A fume duct runs lengthwise under the table of a laser cutter. Its floor and sides exist; the top is open and needs closing, airtight and for good.

Datum: the top of the duct's sides, at the middle of its width. The duct is 240 mm wide outside and 3,405 mm long. Its steel sides end in flanges that turn 28 mm inward, with an outside bend radius of 9 mm. A 3 mm steel plate closes each end of the duct; it stands against the ends of the floor and sides, and its top is level with that of the sides. The hopper plates that cross the duct leave a passage from x = -123 to 123 and up to z = 6.

Suction inside reaches 3 kPa. Hot slag falls from above; three loose shields of about 7 kg each rest on your part and take most of it. There is no room to weld inside once the duct is closed. 300 a year.

The passage through the hoppers leaves 6 mm of height and 3 mm at each side, so raised edges or ribs are hard to fit. A flat strip is enough: S235, 240 x 3,405 x 3 mm, cut by laser.

Taking the full 240 mm as the span, 3 kPa gives 0.003 x 240² / 8 = 21.6 N mm per mm of length. The section modulus is 1.5 mm³ per mm, so the stress is about 14 MPa. The shields add little.

The edges are flush with the duct's sides. Because the flanges round off at 9 mm there, lid and side form a groove that can be welded from outside along the whole length. At each end the strip stops at the inner face of the end plate, and its underside is level with the plate's top, so the two meet only at an edge. A weld across the full 240 mm, also from outside, must close each end. The 28 mm flanges carry the strip while it is tacked. It weighs 19 kg and has no holes.

The model, in CadQuery:

```python
"""Duct lid."""

import cadquery as cq

HEAVY_SHEET = 3
ZONE = 1090
CROSS_YS = [910 + ZONE * k for k in range(4)]
BULKHEAD = 10
DUCT_X = 120
DUCT_REAR = 780
DUCT_FRONT = CROSS_YS[-1] + BULKHEAD / 2


def make_duct_lid():
    return cq.Workplane("XY").box(
        2 * DUCT_X, DUCT_FRONT - DUCT_REAR, HEAVY_SHEET, centered=(True, True, False)
    )


result = make_duct_lid()
```
